- Two of these, one on each side, are the pivots of a breaker's handle lever, which swings 35°.
- Datum: the inner face of a 1.5 mm steel side plate with a 3.2 mm hole. The stud stays fixed in it.
- The lever's leg is 1.5 mm thick with a 5 mm hole. It runs 0.2 mm inside the datum, and another part keeps it from moving inward.
- Springs sweep past 1.9 mm inside the datum, so no shaft can run across.
- Outside the plate there are 1.7 mm to the case wall.
- Worst radial load on each, when resetting: about 175 N, if all forces pulled one way. That is 60 N from a spring (estimated) plus half of the 60 N hand force and of the reaction at the reset roller. The roller's force passes 35 mm from the pivot and the pull of the two springs 6.5 mm, on the side that helps the hand, so the reaction is (60 × 84 + 120 × 6.5) / 35 = 166 N.
- It must last 4,000 operations without service. Yearly need: 60,000.

With springs passing between the legs, each leg needs its own short pivot. A stepped stud, headed from wire and riveted to the side plate, takes the least room.

The bearing is 4.9 mm in diameter for the 5 mm hole. It is 1.7 mm long, so it spans the 0.2 mm gap and the whole leg, then ends flush. A retaining head there would enter the springs' path, and the leg is already held from moving inward.

The step down to the 3.1 mm tail seats on the plate and keeps the stud square while it is riveted. The closed head is 4.8 mm wide and 0.8 mm high, within the 1.7 mm outside.

The tail is the weakest section. The load acts 0.95 mm from the plate, so bending is 175 × 0.95 / 2.9 mm³ = 57 MPa, low for this steel.

C10C is soft enough to rivet cold. Zinc plating protects it.

The model, in FreeCAD:

```python
"""Lever stud. Its inner end lies at z = 0 and the datum, the plate's inner face, at z = 1.7; Z points outward."""

import FreeCAD as App
import Part
from FreeCAD import Vector

STEEL_T = 1.5
STUD_HOLE = 5
RIVET_HOLE_D = 3.2
PLAY = 0.1
HEAD_H = 0.8
LEVER_Z = 11.6
FRAME_Z = 13.3


def pin(*steps, z=0):
    """Round steps (diameter, length), one on another from z upward."""
    stack = []
    for d, length in steps:
        stack.append(Part.makeCylinder(d / 2, length, Vector(0, 0, z)))
        z += length
    return stack[0].multiFuse(stack[1:]).removeSplitter()


def tail(hole, grip, riveted):
    """Steps of a rivet's tail through a sheet: with its flat head, or as long as the head's metal needs."""
    d = hole - PLAY
    return [(d, grip), (1.5 * hole, HEAD_H)] if riveted else [(d, grip + HEAD_H * (1.5 * hole / d) ** 2)]


riveted = True

result = pin((STUD_HOLE - PLAY, FRAME_Z - LEVER_Z), *tail(RIVET_HOLE_D, STEEL_T, riveted))
Part.show(result)
```
